- Job: trips a fixed proximity switch when a carriage nears the end of its travel.
- The switch is inductive, with a face of 40 × 40 looking up and a nominal range of 10 mm. It surely closes at 8 mm and surely opens at 14.
- The carriage's underside is flat steel plate and passes 18 mm above that face. The vane is welded to it, and up to 65 mm of the vane's length stands out past the plate's edge.
- The signal must start 160 mm before the end of travel and last to the end, plus up to 15 mm more as the end buffers give.
- The carriage passes at up to 1.2 m/s. Nothing may touch the switch.
- Wood dust, no liquids.
- Needed: 60 a year.

The gap decides the thickness. To close the switch surely, the vane has to bring steel within 8 mm, so it must be at least 10 thick. I take 12, which leaves 6 mm of air: 2 mm in hand for the switch, and room for dust and uneven plate. The bare underside at 18 mm stays beyond the 14 at which the switch opens.

The length is the 160 mm zone plus 20 for the buffers' give, 180 in all. The width of 40 matches the switch's face.

Mild steel gives an inductive switch its full range. Aluminium cuts it to about 0.4, some 4 mm here, and the switch would miss it. The result is a plain rectangle, laser cut from 12 mm S235 with no holes.

The model, in CadQuery:

```python
"""Switch vane."""

import cadquery as cq

END_ZONE, VANE_OVER = 160, 20  # a vane covers its switch from so far before the buffers; a stop from full speed takes 140
VANE_THICK = 12  # the vane passes a switch at 6 and the deck at 18; it is sure to close at 8 and to open at 14

vane = cq.Workplane("XY").rect(END_ZONE + VANE_OVER, 40).extrude(-VANE_THICK)

result = vane
```
